On a turning welding fixture, one support carries rolled shells from the inside.

- The shell's inner radius is 50 mm, and its crown lies 70 mm above the fixture plate.
- It needs at least 35 mm of support along the shell's axis.
- The plate has two 9 mm holes, 60 mm apart across the shell's axis, for M8 screws from below; 12 mm of each screw stands above the plate.
- Worst load: the whole workpiece, 2.5 kN.
- Welding current may pass from the support into the plate, whose seat is bare.
- Spatter and heat.
- 120 a year.

The top has to match a 50 mm radius with its crown at 70 mm, which puts the arc's centre 20 mm above the plate. Carrying the same circle down to the foot gives one smooth outline, 100 mm at its widest and 92 mm at the foot, that a single milling pass can follow.

The block is 40 mm thick, milled from C45 flat bar, with its back faced off. The load is no concern: 2,500 N on a foot of 92 × 40 mm is 0.7 MPa. With the fixture turned on its side, the same load pushes the block sideways. Two M8 screws of class 8.8, tightened to 17 kN each, hold 5.1 kN by friction at 0.15. Against tipping, their 34 kN at 20 mm from the foot's nearer edge gives 680 N·m, where 2.5 kN at the crown makes 175 N·m. C45 stands up to shells being dropped on and dragged off.

Two M8 threads, 20 mm deep, enter from below at ±30 mm. They take the 12 mm of screw and leave the top unbroken. The block is blackened, but its foot and the arc under the shell stay bright so that current can pass from the shell into the plate. It crosses the seat where the faces are pressed together, chiefly round the two screws.

CAD program (build123d, mm):

```python
"""Saddle, drawn lying flat: y is the height above the plate, and the shell's axis runs along z."""

from build123d import *

SADDLE = (100, 70, 40)
X = Vector(1, 0, 0)
Y = Vector(0, 1, 0)
DOWN = (Align.CENTER, Align.CENTER, Align.MAX)
CUT = Mode.SUBTRACT


def near(y, x=0, z=0):
    """A face that looks along -y; on it, points are (x, z)."""
    return Plane((x, y, z), X, -Y)


def holes(plane, points, d, depth, lead=0):
    """Holes into a face; lead starts them so far outside it."""
    with Locations(*[plane.location * Pos(x, y, lead) for x, y in points]):
        Cylinder(d / 2, depth + lead, align=DOWN, mode=CUT)


SADDLE_SCREWS = [(-30, 0), (30, 0)]

w, h, t = SADDLE
with BuildPart() as block:
    with BuildSketch():
        with Locations((0, h - w / 2)):
            Circle(w / 2)
        Rectangle(w, h, align=(Align.CENTER, Align.MIN), mode=Mode.INTERSECT)
    extrude(amount=t)
    holes(near(0, 0, t / 2), SADDLE_SCREWS, 8, 20)

result = block.part
```
